Nine commands sit close together on a toy robot's rounded belly. Datum: the pad's centre on the switch board's face; x right, z up, in mm.

1. Switches: play (0, 3), mode (0, -4.8), message (0, 13.8), plus (17, 2.6), next (17, -4.3), menu (8.8, -12.6), repeat (-8.8, -12.6), previous (-17, -4.3), minus (-17, 2.6). Their 2.3 plungers end 7 from the board, move 0.25 and need 1 N.
2. The belly's opening is an oval of 46.6 x 39.4 at its inner rim, which lies 1.95 from the board. A notch in the rim at x = 8, top edge, is 3.3 wide and 2.45 deep. The rim is 1.7 wide. The board, 54 x 45 and 1.6 thick, is screwed to four 4.2 posts at (±23, ±16.5).
3. The outer face lies flush with the belly: 16 from the board at the centre, curved to a 58 radius.
4. Each command works alone, at 3 N or less, and has a sign that can be felt.
5. Children must not be able to pull anything out.
6. 100,000 needed yearly.

With plus and next only 6.9 mm apart, nine loose caps would be small, and each would need its own retention. A single silicone pad, compression moulded at 60 Shore A, covers all nine, and its stretch replaces guides and springs.

The face is 1.1 mm thick, so one zone dents without dragging its neighbour down. Grooves 0.7 mm wide and 0.4 mm deep divide the ring of keys, and the signs are sunk to the same depth. A shallow dish of about 25 x 19 mm sets play and mode apart by touch.

Under each sign a pip, 3.6 mm across at its end, stops 0.2 mm short of the plunger, so no switch is held down at rest. The side wall is 1.6 mm thick and supports the face's edge.

Behind the opening a flange reaches out 2.5 mm. It is 2.1 mm thick in a 1.95 mm gap, so the board squeezes it by 7% near the screws and holds it in. A flange of 2.4 mm would have to be squeezed by 19%. That is too much: on a rim 1.7 mm wide and some 140 mm round, at about 0.85 MPa, it takes 200 N, and the board bows back by about 0.3 mm between its four screws. At 2.1 mm the force is about a third of that, and the board bows by only about 0.1 mm. Of the 0.15 mm of squeeze, that leaves about 0.05 mm, or 2%, midway along the long sides, so the flange is still held there. A small tab in the notch keeps the signs upright.

CAD program (CadQuery, mm):

```python
"""Keypad. The origin is the brief's datum; x runs right, y up (the brief's z) and z out from the board.
KEYPAD_FACE_Y and KEY_BOARD_Y are places along the robot's depth, and only their difference counts here."""

import math
import cadquery as cq

RIB_DRAFT = 0.6
KEYPAD = (23.2, 19.6)
KEYPAD_R = 58
KEYPAD_FACE_Y = -57
DISH, DISH_DEEP, GROOVE, GROOVE_DEEP, DIVIDER_Z = (12.6, 9.6), 0.7, 0.7, 0.4, -1.5
GROOVES = [((13, 5.6), (19.6, 8.6)), ((13.2, -5.9), (19.6, -8.4))]
KEYS = {"play": (0, 3), "mode": (0, -4.8), "message": (0, 13.8), "plus": (17, 2.6), "next": (17, -4.3),
        "menu": (8.8, -12.6), "repeat": (-8.8, -12.6), "previous": (-17, -4.3), "minus": (-17, 2.6)}
KEY_SKIN = 1.1
KEY_SKIRT = 1.6
KEY_FLANGE = 2.5
KEY_FLANGE_T = 2.1  # 0.15 more than the gap behind the rim; a thicker flange would bow the board
PIP = 3.6
PIP_GAP = 0.2
KEY_BOARD_Y = -41
KEY_TAB_X = 8
KEY_TAB = (3, 2.4, 1.7)
SWITCH_H = 7
SIDES = (-1, 1)


def slope(degrees):
    return math.tan(math.radians(degrees))


def oval(radii, z0, grow0, z1, grow1):
    """A lofted oval, its radii wider by grow0 at z0 and by grow1 at z1."""
    return (
        cq.Workplane("XY", origin=(0, 0, z0))
        .ellipse(radii[0] + grow0, radii[1] + grow0)
        .workplane(offset=z1 - z0)
        .ellipse(radii[0] + grow1, radii[1] + grow1)
        .loft()
    )


KEYPAD_H = KEY_BOARD_Y - KEYPAD_FACE_Y


def keypad_ball(depth):
    plane = cq.Plane(origin=(0, 0, KEYPAD_H - KEYPAD_R), xDir=(0, 0, -1), normal=(0, 1, 0))
    return cq.Workplane(plane).sphere(KEYPAD_R - depth)


def keypad_wall(more, z0, z1):
    """The keypad's oval, wider by more at z0 and drafted toward z1."""
    return oval(KEYPAD, z0, more, z1, more - (z1 - z0) * slope(RIB_DRAFT))


def stroke(sketch, a, b):
    """A moulded line from point to point, added to the sketch in hand."""
    angle = math.degrees(math.atan2(b[1] - a[1], b[0] - a[0]))
    sketch.push([((a[0] + b[0]) / 2, (a[1] + b[1]) / 2)]).rect(math.dist(a, b), GROOVE, angle)


def centre_marks():
    """The centre key's dividing line, with play and pause above it and the mode sign below."""
    marks = cq.Sketch()
    stroke(marks, (-9.5, DIVIDER_Z), (9.5, DIVIDER_Z))
    x, y = KEYS["play"]
    marks.push([(x, y)]).polygon([(-4, -2.2), (-0.3, 0), (-4, 2.2), (-4, -2.2)])
    marks.push([(x + 1.2, y), (x + 3.1, y)]).rect(1, 4.4)
    marks.push([KEYS["mode"]]).slot(3.4 - 1.6, 1.6, 90)
    return marks.reset().clean()


def ring_marks():
    """The five radial grooves, the two level lines and the seven signs of the ring."""
    marks = cq.Sketch()
    stroke(marks, (0, -10.6), (0, -18))
    for side, skip in zip(SIDES, ("previous", "next")):
        for a, b in (*GROOVES, ((14, DIVIDER_Z), (21.2, DIVIDER_Z))):
            stroke(marks, (side * a[0], a[1]), (side * b[0], b[1]))
        x, y = KEYS[skip]
        arrow = [(-side * 0.9, -1.3), (side * 1.2, 0), (-side * 0.9, 1.3)][::side]
        marks.push([(x, y)]).polygon([*arrow, arrow[0]])
        marks.push([(x + side * 2, y)]).rect(GROOVE, 2.6)
    marks.push([KEYS["minus"], KEYS["plus"]]).rect(4.4, 0.9)
    marks.push([KEYS["plus"]]).rect(0.9, 4.4)
    x, y = KEYS["menu"]
    marks.push([(x, y - 1.6), (x, y), (x, y + 1.6)]).rect(4.4, GROOVE)
    marks.push([KEYS["repeat"]]).circle(2.4).circle(2.4 - GROOVE, mode="s")
    (
        marks.push([KEYS["message"]])
        .rect(5.4, 4.2)
        .polygon([(-2, -1.4), (2, -1.4), (2, 0.7), (0, -0.7), (-2, 0.7), (-2, -1.4)], mode="s")
        .polygon([(-1.8, 1.4), (0, 0.15), (1.8, 1.4), (-1.8, 1.4)], mode="s")
    )
    return marks.reset().clean()


def sunk(sketch, depth):
    """Marks sunk that deep into the keypad's curved face."""
    return cq.Workplane("XY", origin=(0, 0, 9)).placeSketch(sketch).extrude(9).cut(keypad_ball(depth))


dish = oval(DISH, KEYPAD_H - 2.6, -2, KEYPAD_H + 0.2, 1.6)
back = dish.translate((0, 0, -1.3 * KEY_SKIN * KEY_SKIRT / KEY_SKIN)) if False else dish.translate((0, 0, -1.3 * KEY_SKIN))
under_dish = back.cut(keypad_ball(DISH_DEEP + KEY_SKIN))

pad = keypad_wall(0, 0, KEYPAD_H + 1).intersect(keypad_ball(0))
pad = pad.union(
    cq.Workplane("XY").ellipse(KEYPAD[0] + KEY_FLANGE, KEYPAD[1] + KEY_FLANGE).extrude(KEY_FLANGE_T)
)
# a tab in the rim's notch keeps the signs upright
pad = pad.union(
    cq.Workplane("XY", origin=(KEY_TAB_X, KEYPAD[1] - 0.8, KEY_FLANGE_T)).rect(*KEY_TAB[:2]).extrude(KEY_TAB[2])
)
# a thin skin lets each key move alone
pad = pad.cut(keypad_wall(-KEY_SKIRT, 0, KEYPAD_H).intersect(keypad_ball(KEY_SKIN)).cut(under_dish))
# a pip over each switch
pip = cq.Solid.makeCone(PIP / 2, PIP / 2 + 0.4, KEYPAD_H - SWITCH_H - PIP_GAP)
pad = pad.union(
    cq.Workplane("XY", origin=(0, 0, SWITCH_H + PIP_GAP))
    .pushPoints(list(KEYS.values()))
    .eachpoint(lambda loc: pip.moved(loc), True)
)
pad = pad.cut(keypad_wall(10, 0, KEYPAD_H + 1).cut(keypad_ball(0)).intersect(keypad_wall(-1, 0, KEYPAD_H + 1)))
pad = pad.cut(dish.cut(keypad_ball(DISH_DEEP)))
pad = pad.cut(sunk(ring_marks(), GROOVE_DEEP)).cut(sunk(centre_marks(), DISH_DEEP + GROOVE_DEEP))

result = pad
```
